- Needed: the cab shell of a toy fire truck, with see-through windows and a roof that tips up 60° and comes off. 100,000 a year.
- Datum: x from the centre line, y forward from the rear axle, z from the floor.
- Chassis top: z = 33, with a 2.7 mm peg at (0, 29) and a 5.0 mm hole at (0, 74.5), through which a 2.9 mm screw rises to z = 43.2. The chassis is 32 mm wide and ends in front at y = 82.5.
- Deck: front at y = 35. Its posts at (±7.5, 29) stop at z = 34.5, with 4.8 mm dowels below. A notch in the foot of its front wall, 24.6 mm wide and 1.6 mm high, lets a tongue in.
- Bumper: a tongue 25 mm wide and 1.5 mm thick lies on the chassis round the front hole.
- Front tyres: 40 mm across, axle at y = 57.5, z = 20.
- Seats: backrest top at z = 61, dashboard top at z = 54.5; they must not lift.
- Roof: axis at y = 42.5, z = 70, barrel radius 7. Left bore 10.2 mm, x = −21 to −22.8; right eye 4.2 mm, x = 14.9 to 16.3. Between its cheeks the barrel is cut off at z = 70 behind the axis, but for a 1.6 mm rib at x = 0, of radius 7 with a flat 6.55 mm from the axis, which faces back and 46° down when the roof is shut. A hand screw (7 mm thread, 12 mm shank) keeps it on. It must not flap.
- Loads on the roof: 50 N down, 67 N pull.

A roof that comes off needs a hinge open from one side. The cab has a 10 mm journal on the left, which is also the screw's nut, and a 4 mm pin on the right; the roof slides onto both together. The journal ends 0.3 mm beyond the roof's cheek, so tightening the screw doesn't clamp the roof.

A pull on the roof reaches the nut's boss. A corbel from the back wall, a cross rib from the side and a web to the ceiling brace it. I estimate 36 MPa there at 67 N, to be tested. The corbel also stops the seats 0.3 mm above their place.

Slits free a leaf of the back wall, 1.4 mm thick and 13.6 mm long, which brakes the roof. No metal spring is needed.

At the rear a 1.5 mm tongue lies under the deck's posts; in front a post clamps the bumper's tongue. Wheel arches of 22 mm radius clear the tyres by 2 mm. It is moulded in ABS over a core from below, with slides for the side windows and journal, and one in front for the windscreen, grille and headlamps.

The model, in CadQuery:

```python
"""Cab. Open windows under a ceiling, front wings, a tongue under the deck's posts, and the roof's journal, pin and brake leaf."""

import math
import cadquery as cq

WALL, RIB = 1.4, 1
DRAFT, CORE_DRAFT = 1, 0.6  # on walls; on pins, bores and ribs
LAP = 1  # how far a feature reaches into the one that it grows from
FAR = 70  # reach of a cut that goes right through
PLAY, SLIT = 0.3, 1.2  # of loose fits; beside springs
THREAD_D = 7
ROOT_D = 5
THREAD_PITCH = 2.5
SHANK = 12
FLANK = 25
THREAD_GAP = 0.9
THREAD_START = -1.8
THREAD_CLEAR, BOSS_D = THREAD_D + PLAY, 10.2
HALF_TURN_ARC = 150
PIP_ARC = 30
NUT_RING = 3.9
NUT_SWAP = 7.55
HALF_TURNS, WHOLE_NUT_TURN = ((2, 180), (3, 0)), 2  # turn and angle of each ridge
GRIP = 0.05  # two ribs in each nut face the screw's flats, and its crests must push each back so far: a loose screw clicks and stays
PILOT_D = 2.4
POST_D = 6.6
DOWEL_D, DOWEL_FIT, DOWEL_DEPTH = 4.8, 0.2, 1.2  # each post ends in a dowel that stands in the chassis cover
MID_POSTS = [(-7.5, 29), (7.5, 29)]
NOSE_POSTS = [(0, 74.5)]
WHEEL_R = 20
WHEELBASE = 57.5
STUB_D = 10
CHASSIS_SEAM = 25.5
CHASSIS_TOP = 33
TONGUE_T = 1.5  # the cab's and the bumper's tongues under the posts
CAB_PEG = (0, MID_POSTS[0][1])
PEG_D = 2.7
DECK_FRONT = 35
DECK_TOP = 43
CAB_REAR, CAB_HALF, CAB_LEAN, CAB_SHOULDER, NOSE, NOSE_FOOT = DECK_FRONT + PLAY, 25.5, 2.5, 6, 85, 27
CAB_SIDE = [(25, 15), (NOSE + 0.3, 15), (NOSE - 0.5, 52, 11), (72, 55, 20), (62, 54.5, 8), (54, 60.5, 9), (25, 55)]
GLASS_HALF, GLASS_FOOT, GLASS_LEAN, CAB_TOP, PILLAR_R = 21.3, 54, 4, 72, 2.5
SCREEN_FOOT_Y, SCREEN_LEAN = 75.5, 20
SIDE_WINDOW = [(56, 59, 1), (61, 55.5, 1), (70.5, 55.5, 1), (69.5, 62, 8), (66, 70.5, 0.8), (58, 70.5, 2), (56, 68, 2)]
SCREEN_SILL, SCREEN_FLAT = 57, 15.5
SCREEN_TOP, CEILING_REAR, CEILING_RIB_Y, CEILING_RIB_HALF, CEILING_RIB_H = 68.5, 53, 65.5, 16, 2.6  # a ribbed ceiling backs the bars over the windows
SCREEN = [(-18, SCREEN_SILL, 2), (18, SCREEN_SILL, 2), (17, SCREEN_TOP, 2), (-17, SCREEN_TOP, 2)]
WING_OUT, WING_LEAN, WING_EDGE, ARCH_R = 30.5, 2, 4, 22
WING = [(CAB_REAR + 0.6, 15), (82.5, 15), (81.5, 33.5, 12), (72, 45, 16), (44, 46.5, 10), (CAB_REAR + 1.3, 38.5, 8)]
GRILLE_W, GRILLE_BARS, GRILLE_Z, GRILLE_PITCH, GRILLE_BAR_H = 20, 3, 39.5, 2.6, 1.4
LAMP_X, LAMP_D, LAMP_PROUD = 15, 6, 0.8
BACK_WALL_TOP, TONGUE_HALF, TONGUE_END = 63, 12, 25
SEAT_TOP = 61
BACK_KEEPER_X, BACK_KEEPER_Z, DASH_KEEPER_HALF, DASH_KEEPER_Y, DASH_KEEPER_Z = -17, SEAT_TOP + PLAY, SCREEN_FLAT, 71.9, 54.8  # the cab holds the seats down
BARREL_Y = 42.5
BARREL_Z = 70
BARREL_R = 7
BARREL_PLACE = cq.Plane((0, BARREL_Y, BARREL_Z), (0, 1, 0), (1, 0, 0)).location
CHEEK_IN, CHEEK_T = 21, 1.8  # the left cheek is too thick for its round bore to trap a finger (ASTM F963, circular holes)
ROOF_SEAT, ROOF_SWING, ROOF_SLIDE = CHEEK_IN + CHEEK_T + PLAY, 60, 2.3  # the roof slides onto journal and pin from the left
EAR_IN = 16.6
EAR_OUT = CHEEK_IN - ROOF_SLIDE - PLAY
EAR_R = 3
ROOF_PIN_D = 4
LEAF_HALF = 5
LEAF_ROOT = 53
LEAF_TOP = 66.6
CORBEL_FOOT, CORBEL_FRONT, CROSS_RIB_FRONT = 56.5, 40, 41  # the ribs under the boss of the roof's screw
BUMPER_TONGUE_HALF = 12.5
RAIL_TOP = 87
ROOF_SCREW = cq.Plane((-ROOF_SEAT, BARREL_Y, BARREL_Z), (0, 0, 1), (-1, 0, 0)).location
ROOF_NUT = 0, SHANK + LAP


def tan(degrees):
    return math.tan(math.radians(degrees))


def outline(corners, inset=0):
    """A sketch through corners (u, v) or (u, v, radius)."""
    points = [corner[:2] for corner in corners]
    sketch = cq.Sketch().polygon(points + points[:1])
    for u, v, *radius in corners:
        if radius:
            sketch.reset().vertices(cq.selectors.NearestToPointSelector((u, v, 0))).fillet(radius[0])
    if inset:
        sketch.reset().wires().offset(-inset, mode="i")
    return sketch.reset()


def across(corners, x0, x1, inset=0):
    """A side profile (y, z), extruded from x0 to x1."""
    return cq.Workplane("YZ", origin=(x0, 0, 0)).placeSketch(outline(corners, inset)).extrude(x1 - x0)


def along(corners, y0, y1):
    """A cross section (x, z), extruded from y0 to y1."""
    return cq.Workplane("XZ", origin=(0, y0, 0)).placeSketch(outline(corners)).extrude(y0 - y1)


def turned(corners):
    """A profile (radius, z), revolved about z."""
    return cq.Workplane("XZ").polyline(corners).close().revolve(360, (0, 0, 0), (0, 1, 0))


def flanked(corners, x0, x1, z, lean=DRAFT, edge=0, inset=0):
    """A side profile between flanks that pass x0 and x1 at height z and lean together upward, with their edges rounded."""
    low, high = min(c[1] for c in corners) - LAP, max(c[1] for c in corners) + LAP
    x0, x1, below, above = x0 + inset, x1 - inset, (z - low) * tan(lean), (high - z) * tan(lean)
    section = [(x0 - below, low), (x1 + below, low), (x1 - above, high), (x0 + above, high)]
    solid = across(corners, x0 - 5, x1 + 5, inset).intersect(along(section, -3 * FAR, 3 * FAR))
    if edge > inset:
        solid = solid.faces("<X or >X").edges("not <Z").fillet(edge - inset)
    return solid


def block(x0, x1, y0, y1, z0, z1, corner=0, draft=DRAFT):
    """A block that stands on its outline at z0 and tapers toward z1; corner is the radius of its rear corners."""
    rear = [corner] if corner else []
    plan = outline([(x0, y0, *rear), (x1, y0, *rear), (x1, y1), (x0, y1)])
    return cq.Workplane("XY", origin=(0, 0, z0)).placeSketch(plan).extrude(z1 - z0, taper=draft)


def helical(section, turn, start, arc):
    """A section (radius, height) swept along a play screw's groove, from the angle start in that turn, counted from the head."""
    path = cq.Workplane(obj=cq.Wire.makeHelix(THREAD_PITCH, THREAD_PITCH * arc / 360, THREAD_D / 2))
    solid = cq.Workplane("XZ").placeSketch(outline(section)).sweep(path, isFrenet=True)
    return solid.rotate((0, 0, 0), (0, 0, 1), start).translate((0, 0, THREAD_START - THREAD_PITCH * (turn - start / 360)))


def groove_section(root, outer, slack=0):
    """The screw's groove, round at its root; with slack on the flank that carries no load, the ridge of a nut."""
    half = lambda r: THREAD_GAP / 2 + (r - ROOT_D / 2) * tan(FLANK)
    return [(outer, -half(outer)), (outer, half(outer) - slack), (root, half(root) - slack, 0.3), (root, -half(root), 0.3)]


def nut_ridge(turn, middle, arc):
    """A ridge of thread about that angle of a bore; in the screw's second turn a short pip takes up the thread's play."""
    root, outer = (ROOT_D + PLAY) / 2, THREAD_CLEAR / 2 + 0.3
    flank = [corner[:2] for corner in groove_section(root + 0.15, outer - 0.1)[1:3]]
    ridge = helical(groove_section(root, outer, PLAY), turn, middle - arc / 2, arc)
    if turn == WHOLE_NUT_TURN:
        ridge = ridge.union(helical(flank + [(r, 0) for r, _ in reversed(flank)], turn, middle - PIP_ARC / 2, PIP_ARC))
    return ridge


def grip_ribs(mouth, end):
    """Two ribs along a bore; twice a turn the screw's crests spring its wall apart on them."""
    crest, wall = THREAD_D / 2 - GRIP, THREAD_CLEAR / 2 + 0.2
    rib = along([(wall, -mouth - 0.3), (crest, -mouth - LAP), (crest, -end), (wall, -end)], -RIB / 2, RIB / 2)
    return rib.mirror("YZ", union=True)


def screw_bore(mouth, end):
    """The plain bore of a play screw between two depths under its seat, with a lead-in."""
    r, lead_in = THREAD_CLEAR / 2, 0.3
    return turned([(0, -mouth), (r + lead_in, -mouth), (r + (end - mouth) * tan(CORE_DRAFT), -mouth - lead_in), (r, -end), (0, -end)])


def nut_trough(end):
    """A trough for the screw down to a depth under its seat, open toward +x."""
    r, reach = THREAD_CLEAR / 2, 2 * BOSS_D
    wide = r + reach * tan(CORE_DRAFT)
    return (
        cq.Workplane("XY", origin=(0, 0, -end))
        .moveTo(0, r)
        .threePointArc((-r, 0), (0, -r))
        .lineTo(reach, -wide)
        .lineTo(reach, wide)
        .close()
        .extrude(end)
    )


def nut_windows(end):
    """The windows over a nut's two ridges: the first opens toward +x and the second toward -x, and they meet on a slanted face."""
    reach, trough = 3 * BOSS_D, nut_trough(end)
    ring = lambda x: (x, (x + THREAD_CLEAR / 2) * tan(CORE_DRAFT) - NUT_RING)
    swap = lambda x: (x, -NUT_SWAP - x * tan(3))
    first = along([swap(-reach), swap(reach), ring(reach), ring(-reach)], -reach, reach)
    second = along([(-reach, -end - LAP), (reach, -end - LAP), swap(reach), swap(-reach)], -reach, reach)
    return trough.intersect(first), trough.mirror("YZ").intersect(second)


def staggered_nut_room(mouth, end):
    """The bore through a ring, and behind it two troughs whose ridges bear on opposite sides of the screw."""
    room = screw_bore(mouth, NUT_RING).cut(grip_ribs(mouth, NUT_RING))
    for window in nut_windows(end):
        room = room.union(window)
    for turn, middle in HALF_TURNS:
        room = room.cut(nut_ridge(turn, middle, HALF_TURN_ARC))
    return room


def posts(places, foot, top):
    """Screw posts whose shoulders stand at foot, with a dowel under each."""
    r, dowel, end = POST_D / 2, DOWEL_D / 2, CHASSIS_TOP - DOWEL_DEPTH
    post = turned([(0, end), (dowel - 0.3, end), (dowel, end + 0.3), (dowel, foot), (r, foot), (r + (top - foot) * tan(CORE_DRAFT), top), (0, top)])
    return cq.Workplane().pushPoints(places).eachpoint(lambda place: post.val().moved(place))


def pilots(places, top):
    """The holes in which the steel screws cut their threads, with a lead-in."""
    r, mouth = PILOT_D / 2, CHASSIS_TOP - DOWEL_DEPTH
    pilot = turned([(0, mouth), (r + 0.3, mouth), (r, mouth + 0.6), (r - (top - mouth) * tan(CORE_DRAFT), top), (0, top)])
    return cq.Workplane().pushPoints(places).eachpoint(lambda place: pilot.val().moved(place))


def clearance_holes(places, d):
    return cq.Workplane("XY", origin=(0, 0, CHASSIS_SEAM)).pushPoints(places).circle(d / 2).extrude(DECK_TOP - CHASSIS_SEAM)


def glasshouse(inset=0):
    plans = []
    for z in (GLASS_FOOT - 5, CAB_TOP):
        x = GLASS_HALF - (z - GLASS_FOOT) * tan(GLASS_LEAN) - inset
        y = SCREEN_FOOT_Y - (z - GLASS_FOOT) * tan(SCREEN_LEAN) - inset * math.hypot(1, tan(SCREEN_LEAN))
        plan = outline([(-x, TONGUE_END), (x, TONGUE_END), (x, y, PILLAR_R - inset), (-x, y, PILLAR_R - inset)])
        plans.append(plan.moved(cq.Location((0, 0, z))))
    return cq.Workplane().placeSketch(*plans).loft(ruled=True)


def back(z, depth=0):
    """A point (y, z) of the leaning back wall, at a depth under its outside."""
    return CAB_REAR + depth + (z - CHASSIS_TOP) * tan(DRAFT), z


def cab_body(inset=0):
    """Bonnet and doors, the glasshouse and the front wings as one outside, or the room in them."""
    return (
        flanked(CAB_SIDE, -CAB_HALF, CAB_HALF, CHASSIS_TOP, CAB_LEAN, CAB_SHOULDER, inset)
        .union(glasshouse(inset))
        .cut(across([(0, 0), back(0, inset), back(RAIL_TOP, inset), (0, RAIL_TOP)], -FAR, FAR))
        .union(flanked(WING, -WING_OUT, WING_OUT, CHASSIS_TOP, WING_LEAN, WING_EDGE, inset))
    )


def under_cab():
    """All below the cab's sills and wheel arches."""
    under = across([(-FAR, -FAR), (2 * FAR, -FAR), (2 * FAR, NOSE_FOOT), (WHEELBASE, NOSE_FOOT), (WHEELBASE, CHASSIS_TOP), (-FAR, CHASSIS_TOP)], -FAR, FAR)
    return under.union(cq.Workplane("YZ", origin=(-FAR, WHEELBASE, WHEEL_R)).circle(ARCH_R).extrude(2 * FAR))


def windscreen():
    """The opening; its top edge is square to the leaning screen, so that it isn't sharp."""
    y, z = SCREEN_FOOT_Y - (SCREEN_TOP - GLASS_FOOT) * tan(SCREEN_LEAN) - WALL - 0.3, SCREEN_TOP - 0.2
    top = z + 2 * WALL * tan(SCREEN_LEAN)
    return along(SCREEN, SCREEN_FOOT_Y - 10, 2 * FAR).union(
        across([(y, z - LAP), (2 * FAR, z - LAP), (2 * FAR, top), (y + 2 * WALL, top), (y, z)], -SCREEN_FLAT, SCREEN_FLAT)
    )


def barrel_room():
    """What the roof's barrel sweeps behind its axis; its sloping face is the roof's stop."""
    reach = (BARREL_Z - BACK_WALL_TOP) / tan(ROOF_SWING)
    return across([(TONGUE_END, BACK_WALL_TOP), (BARREL_Y - reach, BACK_WALL_TOP), (BARREL_Y, BARREL_Z), (BARREL_Y, CAB_TOP + LAP), (TONGUE_END, CAB_TOP + LAP)], -FAR, FAR)


def bumper_notch():
    return block(-BUMPER_TONGUE_HALF - PLAY, BUMPER_TONGUE_HALF + PLAY, NOSE - 3, NOSE + LAP, NOSE_FOOT, CHASSIS_TOP + TONGUE_T + PLAY)


def cheek_way():
    """Lets the roof's right cheek past when the roof is put on."""
    r, top = BARREL_R + PLAY, CAB_TOP + LAP
    return across([(BARREL_Y - r, top), (BARREL_Y - r, BARREL_Z - r, r - 0.1), (BARREL_Y + r, BARREL_Z - r, r - 0.1), (BARREL_Y + r, top)], EAR_OUT, FAR)


def leaf_slits():
    slit = block(LEAF_HALF - 0.2, LEAF_HALF + SLIT + 0.2, CAB_REAR - LAP, CAB_REAR + 3, LEAF_TOP + LAP, LEAF_ROOT)
    return slit.mirror("YZ", union=True)


def roof_boss_ribs(boss_end):
    """They brace the boss of the roof's screw: a corbel from the back wall, which also keeps the seats down, a cross rib from the side wall, and a web to the ceiling."""
    side, rear = (CAB_TOP - GLASS_FOOT) * tan(GLASS_LEAN) + WALL / 2 - GLASS_HALF, CAB_REAR + WALL
    front, top = BARREL_Y + 3, BARREL_Z - 3
    corbel = [(rear, CORBEL_FOOT), (CORBEL_FRONT, BACK_KEEPER_Z), (front - 0.1, BACK_KEEPER_Z), (front, top), (rear, top)]
    return (
        flanked(corbel, BACK_KEEPER_X - WALL / 2, BACK_KEEPER_X + WALL / 2, BACK_KEEPER_Z, -CORE_DRAFT)
        .union(block(side - LAP / 2, BACK_KEEPER_X, rear, CROSS_RIB_FRONT, top, BACK_KEEPER_Z))
        .union(block(side, boss_end, BARREL_Y + THREAD_CLEAR / 2 + PLAY, CEILING_REAR + LAP, BARREL_Z, CAB_TOP, draft=0))
    )


boss_end, ear_front, boss = SHANK - ROOF_SEAT, BARREL_Y + BARREL_R + PLAY + WALL, BOSS_D / 2
axis = lambda x: (x, BARREL_Y, BARREL_Z)
ear = [(CAB_REAR, BACK_KEEPER_Z), (ear_front, BACK_KEEPER_Z, BARREL_R), (ear_front + 0.2, CAB_TOP), (CAB_REAR, CAB_TOP)]

# the nose post, the ceiling, and the sill that keeps the dashboard down
inner_features = (
    posts(NOSE_POSTS, CHASSIS_TOP + TONGUE_T, BACK_WALL_TOP)
    .union(block(-FAR, FAR, CEILING_REAR, 2 * FAR, CAB_TOP - WALL, CAB_TOP, draft=0))
    .union(block(-DASH_KEEPER_HALF, DASH_KEEPER_HALF, DASH_KEEPER_Y, SCREEN_FOOT_Y, DASH_KEEPER_Z, SCREEN_SILL, draft=0))
    .intersect(cab_body(WALL / 2))
)

right_ear = (
    flanked(ear, EAR_IN, CAB_HALF, BARREL_Z, -CORE_DRAFT)
    .intersect(cab_body())
    .intersect(cq.Workplane().box(GLASS_HALF - WALL, 4 * FAR, 4 * FAR, centered=(False, True, True)))
)

# grille and headlamps
nose_features = (
    cq.Workplane("XZ", origin=(0, NOSE - LAP, GRILLE_Z))
    .rarray(1, GRILLE_PITCH, 1, GRILLE_BARS)
    .slot2D(GRILLE_W, GRILLE_BAR_H)
    .rarray(2 * LAMP_X, 1, 2, 1)
    .circle(LAMP_D / 2)
    .extrude(-LAP - LAMP_PROUD)
)

ceiling_rib = (
    block(-CEILING_RIB_HALF, CEILING_RIB_HALF, CEILING_RIB_Y - WALL / 2, CEILING_RIB_Y + WALL / 2, CAB_TOP, CAB_TOP + CEILING_RIB_H)
    .faces(">Z")
    .edges()
    .fillet(0.4)
)

roof_pin = cq.Workplane("YZ", origin=axis(EAR_IN)).circle(ROOF_PIN_D / 2).extrude(-WALL - PLAY - 0.1).faces("<X").chamfer(0.3)

journal = turned([
    (0, -ROOF_SEAT),
    (STUB_D / 2 - 0.3, -ROOF_SEAT),
    (STUB_D / 2, 0.3 - ROOF_SEAT),
    (STUB_D / 2, PLAY - CHEEK_IN),
    (boss, PLAY - CHEEK_IN),
    (boss, boss_end),
    (0, boss_end + 0.6),
])

cab = (
    cab_body()
    .union(nose_features)
    .cut(cab_body(WALL))
    .cut(under_cab())
    .union(inner_features)
    .union(right_ear)
    .union(roof_boss_ribs(boss_end))
    .union(ceiling_rib)
    .cut(across(SIDE_WINDOW, -FAR, FAR))
    .cut(windscreen())
    .cut(barrel_room())
    .cut(cheek_way())
    .union(cq.Workplane("YZ", origin=axis(EAR_IN)).circle(EAR_R).extrude(EAR_OUT - EAR_IN))
    .union(roof_pin)
    .union(cq.Workplane(obj=journal.val().moved(BARREL_PLACE)))
    .cut(cq.Workplane(obj=staggered_nut_room(*ROOF_NUT).val().moved(ROOF_SCREW)))
    .union(across([back(LEAF_ROOT), back(LEAF_ROOT, WALL), (*back(LEAF_TOP, WALL), 0.6), back(LEAF_TOP)], -LEAF_HALF - 0.5, LEAF_HALF + 0.5))
    .cut(leaf_slits())
    .union(block(-TONGUE_HALF, TONGUE_HALF, TONGUE_END, CAB_REAR + LAP, CHASSIS_TOP, CHASSIS_TOP + TONGUE_T, corner=3))
    .cut(clearance_holes(MID_POSTS, DOWEL_D + PLAY))
    .cut(clearance_holes([CAB_PEG], PEG_D + DOWEL_FIT))
    .cut(pilots(NOSE_POSTS, GLASS_FOOT - LAP))
    .cut(bumper_notch())
)

result = cab
```
